- Driven by a ring gear on a motorcycle's axle; turns the core of the speedometer cable.
- Positions run along its axis from the point nearest the axle, positive toward the cable.
- Ring gear: 37 teeth, normal module 0.6, 20 degrees, right-hand 45 degrees, shift +0.75. Axes cross at 90 degrees, 20.79 mm apart. Ratio 3.03 to 3.18.
- Bearings, both 6 mm bore: a blind one from −15 to −8.525, an open one from 8.525 to 12.525. A cable plug's face stands at 12.6.
- Between them a 10.4 mm chamber, with 0.5 mm thrust washers, 9 mm across, against its ends. End play 0.13 to 0.38 mm.
- Core: 3.2 mm round, its last 20 mm squared to 2.64 mm, end normally at −1. It shifts 4 mm either way, must keep driving, and is put in blind from the cable side.
- 0.34 N m peak, 0.03 running, 2,280 rpm, greased.
- 40,000 a year.

Twelve teeth against 37 give 3.083. The helix is 45 degrees, right-handed, which makes up the 90 degree crossing. The teeth are shifted in by 0.75 module to match the gear, and their tips are turned to 10.2 mm to clear the chamber. They run 15.8 mm, from washer to washer, and leave 0.25 mm of end play.

The core's movement shapes the inside. A 2.75 mm square socket, 8 mm long, opens at the cable end with a 4.4 mm countersink to catch the core. Behind it a 4 mm bore runs right through, so the square can slide on past the socket. It is wider than the socket's 3.89 mm corners, so a broach passes and its chips fall clear. The cost is a wall of 0.97 mm at the inner journal.

Both journals are 5.95 mm, below the 7.8 mm tooth root, so the hob runs out freely. I use 16MnCr5, case-hardened thinly because of that wall, and grind the journals.

CAD program (FreeCAD, mm):

```python
"""Pinion. z = 0 is its inner end, at -13.9 in the brief's positions with the end play shared equally; z runs toward the cable."""

from math import acos, atan, cos, pi, radians, sin, tan
import FreeCAD as App
import Part
from FreeCAD import Vector

MODULE, PRESSURE_ANGLE, BACKLASH = 0.6, 20, 0.05
GEAR_HELIX = 45
GEAR_SHIFT = 0.75
PINION_TEETH, PINION_HELIX, PINION_SHIFT, PINION_WIDTH = 12, 90 - GEAR_HELIX, -GEAR_SHIFT, 15.8
PINION_PITCH_D = MODULE * PINION_TEETH / cos(radians(PINION_HELIX))
PINION_D = 10.2  # its tips are turned down, to clear the 10.4 mm chamber
PINION_LEAD = pi * PINION_PITCH_D / tan(radians(PINION_HELIX))
RUN = 0.05
EDGE = 0.3
SHIM_T = 0.5
SHAFT_D = 6
TOOTH_CHAMFER = 0.3
BUSH_LENGTH = 4
TOE_LENGTH = 6
SOCKET, SOCKET_DEPTH, SOCKET_DRILL, SOCKET_MOUTH, PINION_BORE = 2.75, 8, 2.85, 4.4, 4  # the bore clears the square's corners, so broach and core pass right through
TEETH_TO = TOE_LENGTH + PINION_WIDTH
PINION_LENGTH = TEETH_TO + SHIM_T + BUSH_LENGTH

Z = Vector(0, 0, 1)


def tooth_gap(teeth, helix, shift, width, lead):
    """One helical gap between involute flanks, running out at both ends; at z = 0 a tooth stands on the x axis."""
    pitch_r = MODULE * teeth / cos(radians(helix)) / 2
    pressure = atan(tan(radians(PRESSURE_ANGLE)) / cos(radians(helix)))
    base_r, root_r, out_r = pitch_r * cos(pressure), pitch_r + MODULE * (shift - 1.25), pitch_r + MODULE * (shift + 1.1)
    half = (pi / 2 - 2 * shift * tan(radians(PRESSURE_ANGLE)) + BACKLASH / MODULE) / teeth - (tan(pressure) - pressure)

    def polar(r, angle):
        return Vector(r * cos(angle), r * sin(angle), 0)

    def flank(r, side):
        roll = acos(min(base_r / r, 1))
        return polar(r, pi / teeth + side * (half + tan(roll) - roll))

    def spline(points):
        curve = Part.BSplineCurve()
        curve.interpolate(points)
        return curve.toShape()

    radii = [root_r + (out_r - root_r) * k / 6 for k in range(7)]
    left, right = ([flank(r, side) for r in radii] for side in (1, -1))
    top = polar(out_r + MODULE, pi / teeth)
    profile = Part.Wire([
        spline(left),
        Part.LineSegment(left[-1], top).toShape(),
        Part.LineSegment(top, right[-1]).toShape(),
        spline(right[::-1]),
        Part.Arc(right[0], polar(root_r, pi / teeth), left[0]).toShape(),
    ])
    run = width + 2 * EDGE
    path = Part.Wire(Part.makeHelix(lead, run, pitch_r))
    gap = path.makePipeShell([profile], True, True)
    return gap.rotated(Vector(), Z, -360 * EDGE / lead).translated(Vector(0, 0, -EDGE))


def chamfered_rod(diameter, length, chamfer):
    rod = Part.makeCylinder(diameter / 2, length)
    return rod.makeChamfer(chamfer, [e for e in rod.Edges if isinstance(e.Curve, Part.Circle)])


shaft = chamfered_rod(SHAFT_D - RUN, PINION_LENGTH, EDGE)
barrel = chamfered_rod(PINION_D, PINION_WIDTH, TOOTH_CHAMFER).translated(Vector(0, 0, TOE_LENGTH))
pinion = shaft.fuse(barrel).removeSplitter()

socket_z = PINION_LENGTH - SOCKET_DEPTH
bore = Part.makeCylinder(PINION_BORE / 2, socket_z)
drill = Part.makeCylinder(SOCKET_DRILL / 2, SOCKET_DEPTH, Vector(0, 0, socket_z))
mouth = Part.makeCone(0, SOCKET_MOUTH / 2, SOCKET_MOUTH / 2, Vector(0, 0, PINION_LENGTH - SOCKET_MOUTH / 2))
socket = Part.makeBox(SOCKET, SOCKET, SOCKET_DEPTH, Vector(-SOCKET / 2, -SOCKET / 2, socket_z))
for tool in (bore, drill, mouth, socket):
    pinion = pinion.cut(tool)

gap = tooth_gap(PINION_TEETH, PINION_HELIX, PINION_SHIFT, PINION_WIDTH, PINION_LEAD).translated(Vector(0, 0, TOE_LENGTH))
gaps = [gap.rotated(Vector(), Z, 360 * k / PINION_TEETH) for k in range(PINION_TEETH)]

result = pinion.cut(gaps).removeSplitter()
Part.show(result)
```
